A telescopic shaft turns the gripper of a fast robot while its length changes at every pick. We need the sliding bearing between its halves, 40 a year.

The outer half is a stainless tube, 28 mm outside and 26 mm inside. Its open lower end is the datum. Two opposite 3.2 mm holes pass its wall 14 mm above that end, for M3 x 6 screws. The inner half is a ground stainless hexagon bar, 14 mm across flats, which slides 455 mm. At full stretch only 23 mm of the bar remain above the datum, and its end then runs inside your part. That end has a 2 mm nose, which tapers to 13 mm diameter.

Torque is 4.8 Nm running and 10 Nm at the peak, both ways. Keep lash on the bar under 1° each way. It works above food and is washed nightly.

The bush must slide and pass torque, so its bore is a hexagon. Acetal runs well on ground steel; I turn it from rod and broach the bore to 14.1 mm across flats. That 0.1 mm of play gives about 0.7° of lash each way.

It reaches 70 mm into the tube. The bar bears on two lands of 21 mm, far enough apart to keep it straight. Between them a 17 mm bore clears the hexagon's corners and holds food-grade grease.

Over the last 26 mm of stretch the bar's end is clear of the upper land, and the bar can tilt by about 0.3°. That sets its end at most 0.2 mm off centre on the way back, and the nose, whose tip lies 0.5 mm inside each flat, leads it in again.

At full stretch the bar still fills the lower land. 10 Nm on six half flats, 4 x 21 mm each, is about 7 MPa on average and twice that at the corners.

The outside is 25.66 mm, an easy fit in the tube. A 3 mm lip at the tube's diameter stops the bush at the end face and covers the joint. Six M3 threads, 14 mm up, one through each flat of the bore, take the screws that pass the torque to the tube. Two screws are too few: 10 Nm puts 370 N on each, just outside the 4.8 mm of acetal that grips it, and presses the mouth of its thread with about 120 MPa, where acetal yields near 65. Six take about 123 N each, which brings this down to about 40 MPa. The tube has two of the holes. I ask its designer for four more of 3.2 mm at the same height, so that all six are 60° apart, and for four more M3 x 6 screws; without them the bush doesn't hold the peak. Both parts are drilled on an indexing head, so that the six share the load.

The part in build123d (millimetres):

```python
"""Slide bush. z = 0 is the tube's open lower end, and +z points down, out of the tube."""

from build123d import *

Z = Vector(0, 0, 1)
CUT = Mode.SUBTRACT
STANDING = (Align.CENTER, Align.CENTER, Align.MIN)
SHAFT_D = 28
SHAFT_WALL = 1
BAR_AF = 14
SLIDE_L = 70
SLIDE_SCREW = 14
SLIDE_PLAY = 0.1
SLIDE_LIP, SLIDE_LAND, SLIDE_POCKET = 3, 21, 17


def profile(points, plane=Plane.XY):
    """A closed outline; a point's third number rounds that corner."""
    if sum(a[0] * b[1] - a[1] * b[0] for a, b in zip(points, points[1:] + points[:1])) < 0:
        points = points[::-1]
    with BuildSketch(plane) as outline:
        Polygon(*[p[:2] for p in points], align=None)
        for p in points:
            if len(p) > 2:
                fillet(outline.vertices().sort_by_distance((p[0], p[1], 0))[0], p[2])
    return outline.sketch


def hexagon(across_flats, plane=Plane.XY):
    with BuildSketch(plane) as section:
        RegularPolygon(across_flats / 2, 6, major_radius=False)
    return section.sketch


def boss(at, along, d, length, mode=Mode.ADD):
    with Locations(Plane(origin=at, z_dir=along)):
        Cylinder(d / 2, length, align=STANDING, mode=mode)


def disc(d, z0, z1, mode=Mode.ADD):
    boss((0, 0, z0), Z, d, z1 - z0, mode)


def holes(points, d, plane=Plane.XY, reach=1000):
    """Through holes square to a plane."""
    with Locations(plane), Locations(*points):
        Cylinder(d / 2, 2 * reach, mode=CUT)


def turned(rows, mode=Mode.ADD):
    revolve(profile(rows, Plane.XZ), Axis.Z, mode=mode)


r, seat = SHAFT_D / 2, SHAFT_D / 2 - SHAFT_WALL - 0.17
with BuildPart() as p:
    turned([(0, -SLIDE_L), (seat - 1, -SLIDE_L), (seat, 1 - SLIDE_L), (seat, 0), (r, 0), (r, SLIDE_LIP - 1), (r - 1, SLIDE_LIP), (0, SLIDE_LIP)])
    extrude(hexagon(BAR_AF + SLIDE_PLAY), SLIDE_L, both=True, mode=CUT)
    disc(SLIDE_POCKET, SLIDE_LAND - SLIDE_L, SLIDE_LIP - SLIDE_LAND, CUT)
    for k in range(3):  # six M3 threads, one through each flat of the bore
        holes([(0, 0)], 3, Plane(origin=(0, 0, -SLIDE_SCREW), z_dir=Vector(0, 1, 0).rotate(Axis.Z, 60 * k)))

result = p.part
```
